Two sliding bolts lock the brush guard under a cleaning robot. They lie on the guard's inner side, in one line, and need something to guide them and hold them down.

Origin: midway between the bolts, on the face they slide on. Each bolt is 7.5 mm wide, its top at 3.4 mm, and reaches from 25 to 52 mm out; it moves 4 mm inward. Springs 4.4 mm across lie between 8 and 25 mm, against guard ribs 3.6 mm high. Their axes are 1.4 mm up and can sink 0.5 mm before the springs hang on the bolts' tongues; the guard's floor there is 4.6 mm below the sliding face. The guard is moulded and can carry bosses wherever bolts and springs leave room.

The whole must pass an opening ±48.8 mm long, from 12.3 mm behind the line to 10 mm ahead of it, under a ceiling at 5.5 mm, which rises to 9 mm or more within 43 mm of the middle, from 11 mm behind the line to 6.5 mm ahead of it. A snagged cable can pull the guard so that each bolt tip lifts with 9 N at 50 mm. Expect fine dust. One per robot, 100,000 a year.

One part can guide both bolts, so I mould a single ABS channel, 90 mm long and open below. It is 8.1 mm wide inside, 0.3 mm clear of the bolts at each side, with its roof 0.2 mm above them. Open ends let dust fall out and let the core run straight through.

A lifted bolt levers against the channel's end at 45 mm with about 9 × 25 / 20 = 11 N. The nearest screw is 24 mm away, so the bending is 0.27 N m. A flat 1.5 mm strip would see over 60 MPa, too much for ABS. With side walls 1.55 mm thick and 3.6 mm high, the channel sees about 15 MPa.

Three screws hold it: one in the middle, between the springs, and two on tabs behind the channel, 21 mm to each side. The top lies at 5.1 mm, 0.4 below the ceiling at its ends; the screw heads stand under the higher part.

The part in CadQuery (millimetres):

```python
"""Latch cover. The face that the bolts slide on, the brief's zero height, lies at z = FRAME_TOP."""

import cadquery as cq

DRAFT = 1.0
SMALL_CLEAR = 2.5
FRAME_TOP = 14.5
LATCH_WIDTH = 7.5
LATCH_TOP = 17.9
LATCH_SCREWS = [(0, 0), (21, -8.2), (-21, -8.2)]  # from the middle between the bolts


def latch_channel():
    return (
        cq.Workplane("XY", origin=(0, 0, FRAME_TOP))
        .rect(100, LATCH_WIDTH + 0.6)
        .extrude(LATCH_TOP + 0.2 - FRAME_TOP, taper=DRAFT)
    )


def make_latch_cover():
    """Guides both bolts and keeps them in the guard."""
    cover = (
        cq.Workplane("XY", origin=(0, 0, FRAME_TOP))
        .placeSketch(cq.Sketch().rect(90, 11.2).vertices().fillet(1))
        .extrude(LATCH_TOP + 1.7 - FRAME_TOP, taper=DRAFT)
        .cut(latch_channel())
    )
    for x, y in LATCH_SCREWS[1:]:
        y0, y1 = y - 2.6, -2
        ear = (
            cq.Workplane("XY", origin=(x, (y0 + y1) / 2, LATCH_TOP + 0.2))
            .rect(8, y1 - y0)
            .extrude(1.5)
            .edges("|Z")
            .fillet(1.5)
        )
        cover = cover.union(ear)
    screws = (
        cq.Workplane("XY", origin=(0, 0, LATCH_TOP))
        .pushPoints(LATCH_SCREWS)
        .circle(SMALL_CLEAR / 2)
        .extrude(3)
    )
    return cover.cut(screws)


result = make_latch_cover()
```
